- Gives a fitter something to push against when tensioning a toothed belt in a robot arm. Two drives use the same piece, so 600 are needed a year.
- Datum: the motor's axis, on the face where its plate lies. The plate is 5 thick and 95 wide, and its edge is at 22 mm. It slides 2 mm either way.
- The bar lies ahead of that edge, and must push the plate away from itself, evenly on both sides and in fine steps.
- M3 threads for holding it are in the same face, 29 mm ahead of the axis and 42 mm to each side.
- A nut's flange begins 33.8 mm ahead of the axis. The cover leaves 97 mm of width.
- Both belt spans together pull the plate back with up to 300 N.

Two screws through a plain bar do the job, so it is sawn from 8 mm square 6061 bar, 94 mm long, milled on one side to 7 mm, then drilled and tapped in a jig. No other face needs milling.

With its middle at 29 mm, the bar runs from 25.5 to 32.5 mm. That clears the plate by 1.5 mm at the end of its slide and the flange by 1.3 mm.

The two M3 jack threads lie 35.5 mm from the middle, close beside the 3.4 mm holding holes at 42 mm. Each carries 150 N over a 6.5 mm lever, which stresses the bar by only about 24 MPa at the jack threads. Between the holes 3.3 mm of metal remains.

The jack screws sit 3 mm above the seat. There they meet the 5 mm plate near its middle, and 1.5 mm of metal stays under the thread.

The model, in OpenSCAD:

```openscad
// Tension bar. Two jack screws in it push a motor plate along its slots.
//
// The origin is the middle of the bar's underside, 29 mm ahead of the motor's axis; +X points ahead, away from the motor.

$fn = 96;

CLEARANCE = 3.4;  // M3
RIM_Y = 42;
MOTOR_PLATE_THICKNESS = 5;
BAR = [7, 94, 8];
JACK_Y = 35.5;
JACK_Z = MOTOR_PLATE_THICKNESS / 2 + 0.5;
JACK_HOLE = 3;
eps = 0.01;

module both_sides(y) {
    for (side = [-1, 1])
        translate([0, side * y, 0])
            children();
}

difference() {
    translate([-BAR[0] / 2, -BAR[1] / 2, 0])
        cube(BAR);

    both_sides(RIM_Y)
        translate([0, 0, -eps])
            cylinder(d = CLEARANCE, h = BAR[2] + 2 * eps);

    both_sides(JACK_Y)
        translate([0, 0, JACK_Z])
            rotate([0, 90, 0])
                cylinder(d = JACK_HOLE, h = BAR[0] + 2 * eps, center = true);
}
```
